On rough ground a cargo basket would jump off the rollers it stands on. Four of these parts on the bed hold it down by tabs on its runners, yet let it roll out lengthwise.

Datum: the top edge of a bed rail's upright steel face, next to the basket's runner. On the two outer rails a 3 mm steel toe lies on that edge, flush with the face; the datum is under it.

- The tab is 4 mm thick and 40 mm long. Its top is 15 mm above the datum, and it spans from 10 to 40 mm out from the rail's face, where the runner begins.
- Cross members of the basket pass over at 24 mm above the datum.
- The basket can shift 1.5 mm sideways.
- Upward load: 0.3 kN on each.
- The tab must slide in and out freely along the rail.
- Mud and rain. 400 a year.

Between the tab's top and the passing cross members there are only 9 mm. A 3 mm flange in the middle leaves 3 mm on each side, so nothing rubs while the basket rolls.

A piece of 30 x 30 x 3 mm angle in S235 gives that flange and its foot in one. The upright leg laps the rail's face by 9 mm for the weld. The level leg reaches 30 mm out: it covers 20 mm of the tab and stays 10 mm short of the runner, well beyond the 1.5 mm of side play.

Its ends are open, so the tab slides through. At 50 mm it is a little longer than the tab.

With the load right at the flange's tip, bending in the upright leg is 0.3 kN x 28.5 mm / 75 mm³ = 114 MPa.

The angle is sawn, tumbled and welded on, then painted with the bed against mud and rain.

The part in OpenSCAD (millimetres):

```openscad
// Basket keeper, drawn upside down: x points out from the rail's face, y down, z along the rail. The origin lies on the flange's top, 21 mm above the rail's top edge.

$fn = 96;

CLAMP_ANGLE = [30, 30, 3];
KEEPER_L = 50;

module angle_section(w, h, wall) {
    polygon([[0, 0], [w, 0], [w, wall], [wall, wall], [wall, h], [0, h]]);
}

linear_extrude(KEEPER_L)
    angle_section(CLAMP_ANGLE[0], CLAMP_ANGLE[1], CLAMP_ANGLE[2]);
```
